This is the bottom of a small indoor robot's chassis. It ties the two side walls together and carries the drive batteries.

Datum: the robot's centre line, x sideways, y towards the rear.
- Side walls: outer faces at x = ±143, with M5 nuts in their bottom flanges at x = ±128, y = −60, 42 and 144.
- Rear wall: outer face at y = 168.3.
- Battery strap: M5 nuts at x = ±81, y = −49 and −11.
- Two batteries, 47 N together, cover x = ±65 from y = −146.5 to 4.5. They slide in from the front. Sag under their middle stays below 1 mm; shocks reach three times their weight.
- A battery cover, 142 wide outside, ends at y = −153 and needs a floor under it.
- Castors sweep a 48 mm radius about x = ±132, y = −177, at this level.
- Dry indoor use; 20 a year.

The plate has to hold the batteries flat and keep out of the castors' way. I cut it flat from 5052 sheet by laser, with no bends, so the batteries slide in over a smooth surface.

The main part is 282 mm wide, 2 mm short of the side walls' outer faces, and ends at y = −108. Ahead of that only a 142 mm nose goes on to y = −153, under the batteries and their cover. This leaves 13 mm beside the sweeping castors and 21 mm behind them.

Thickness follows from sag. Taking 47 N in the middle of the 256 mm between screw rows, on a strip as long as the batteries, 3.04 mm sheet sags 0.7 mm. The 2.28 mm gauge would sag 1.6 mm. The unsupported nose will dip more. Stress at three times the load is 39 MPa, far below yield.

Ten 5.5 mm holes take the M5 screws: six into the side walls and four into the strap.

The part in FreeCAD (millimetres):

```python
"""Floor plate."""

import FreeCAD as App
import Part
from FreeCAD import Vector

SIDES = (1, -1)
PANEL_T = 2.28
FLOOR_T = 3.04
CLEAR = {3: 3.4, 4: 4.5, 5: 5.5, 10: 10.5}
BOX_REAR = 166
SCREW_X = 128
ROW_Y = (-60, 42, 144)  # screws into the side walls
WALL_X = 141  # half width of the main part
FLOOR_FRONT = -108
NOSE_X = 71
NOSE_FRONT = -153
STRAP_Y = -30
STRAP_SCREWS = [(s * 81, y) for s in SIDES for y in (-19, 19)]
ROW_SCREWS = [(s * SCREW_X, y) for s in SIDES for y in ROW_Y]
STRAP_HOLES = [(x, STRAP_Y + y) for x, y in STRAP_SCREWS]

plate = Part.makeBox(2 * WALL_X, BOX_REAR + PANEL_T - FLOOR_FRONT, FLOOR_T,
                     Vector(-WALL_X, FLOOR_FRONT, 0))
nose = Part.makeBox(2 * NOSE_X, FLOOR_FRONT - NOSE_FRONT, FLOOR_T,
                    Vector(-NOSE_X, NOSE_FRONT, 0))
plate = plate.fuse(nose).removeSplitter()

corners = [e for e in plate.Edges if abs(e.CenterOfMass.z - FLOOR_T / 2) < 0.01]
plate = plate.makeFillet(4, corners)

holes = [Part.makeCylinder(CLEAR[5] / 2, FLOOR_T + 2, Vector(x, y, -1))
         for x, y in ROW_SCREWS + STRAP_HOLES]
plate = plate.cut(holes)

result = plate
Part.show(result)
```
